The head of a robot is held in a yoke with one plate above and one below; the same plate should serve in both places, four a year.

Origin on the vertical swing axis, x forward. Above, the plate hangs on an actuator's output, 28 mm across: a 7.96 mm spigot in the middle, four M3 threads on a 20 mm circle at 0° and 90°, and a 3 mm drive pin, 3 mm long, on the same circle at 45°. Below, a bearing stub with an 8.03 mm spigot is pressed in at the centre. In front, each plate is screwed to the edge of an upright wall, which spans x = 25 to 31, by two M3 at x = 28, y = ±8.

Between the output's face and the body of a second actuator inside the yoke there is 4.5 mm. Outside, a fixed plate passes 2 mm away. Torque is 8 N·m, with peaks of 24.

Space decides the thickness: of the 4.5 mm between output and inner actuator, 4 mm goes to the plate and 0.5 mm stays free. The four output screws are therefore countersunk from inside, with no head standing proud. The two front screws have low button heads, 1.65 mm high, which pass under the fixed plate's 2 mm.

Milled 6061 is enough. If the drive pin alone took the peak of 24 N·m, it would press with 2,400 N on 3 × 3 mm, or 267 MPa, close to yield; the four tightened screws share that.

The front screws alone are too weak for the peak. The lower plate turns freely on its bearing, so the upper plate's two front screws would pass on all the torque. At about 2,500 N each and a friction of 0.2, 8 mm from their middle, they hold 2 × 2,500 × 0.2 × 8 = 8,000 N·mm, or 8 N·m, against 24. Beyond that the wall would slip in the 3.4 mm holes, by 0.2 mm or 1.4° each way. So the plate has two reamed 3.02 mm holes at x = 28, y = ±13, for 3 × 8 mm dowels pressed 4 mm into the wall's edge and flush outside. Even if they take the whole peak, each bears 24,000 / 26 = 923 N on 3 × 4 mm, or 77 MPa. The wall's designer is asked for two 2.98 mm holes to match, 5.5 mm deep, in the middle of the upper edge's thickness at y = ±13. In the lower plate the dowel holes stay empty.

The centre hole is a plain 8.00 mm. It slides over the output's spigot above and grips the stub's 8.03 mm below, so a single drawing covers both plates. The outline is a rectangle, 49 × 34 mm with 5 mm corners. It covers the output's 28 mm face and reaches 1 mm past the wall.

The model, in OpenSCAD:

```openscad
// Yoke plate.

$fn = 96;

CLEARANCE = [[2, 2.4], [2.5, 2.9], [3, 3.4], [4, 4.5], [5, 5.5], [6, 6.6]];
DOWEL_FIT = 0.02;
SERVO_OUT_PCD = 20;
SERVO_SPIGOT = 8;
SERVO_PIN = 3;
WRIST_PLATE = 6;
YOKE_THICK = 4;
ROLL_FACE = 25;
YOKE_SCREWS = 16;
YOKE_DOWELS = 26;  // they take the swing torque's peak, which the screws' friction can't hold

eps = 0.01;

function sunk_radius(d) = 1.12 * d;

function circle_of(pcd, count, start = 0) =
    [for (k = [0 : count - 1]) let (a = start + 360 * k / count) pcd / 2 * [cos(a), sin(a)]];

module hole(d) {
    translate([0, 0, -eps])
        cylinder(d = d, h = YOKE_THICK + 2 * eps);
}

module cleared(d) {
    hole(lookup(d, CLEARANCE));
}

// Countersunk holes for ISO 10642 screws, with their heads beneath.
module sunk(d) {
    r = lookup(d, CLEARANCE) / 2;
    cleared(d);
    translate([0, 0, -eps])
        cylinder(r1 = sunk_radius(d) + eps, r2 = r, h = sunk_radius(d) - r + eps);
}

module dowel_slip(d) {
    hole(d + DOWEL_FIT);
}

// A shape with round corners.
module rounded(radius) {
    offset(r = radius) offset(delta = -radius) children();
}

// The holes for a wrist actuator's spigot and drive pin.
module output_locators() {
    hole(SERVO_SPIGOT);
    for (at = circle_of(SERVO_OUT_PCD, 1, 45))
        translate(at) dowel_slip(SERVO_PIN);
}

module yoke_screws() {
    for (way = [-1, 1])
        translate([ROLL_FACE + WRIST_PLATE / 2, way * YOKE_SCREWS / 2]) cleared(3);
}

module yoke_dowels() {
    for (way = [-1, 1])
        translate([ROLL_FACE + WRIST_PLATE / 2, way * YOKE_DOWELS / 2]) dowel_slip(3);
}

difference() {
    linear_extrude(YOKE_THICK)
        rounded(5)
            translate([-17, -17])
                square([17 + ROLL_FACE + WRIST_PLATE + 1, 2 * 17]);
    for (at = circle_of(SERVO_OUT_PCD, 4))
        translate(at) sunk(3);
    output_locators();
    yoke_screws();
    yoke_dowels();
}
```
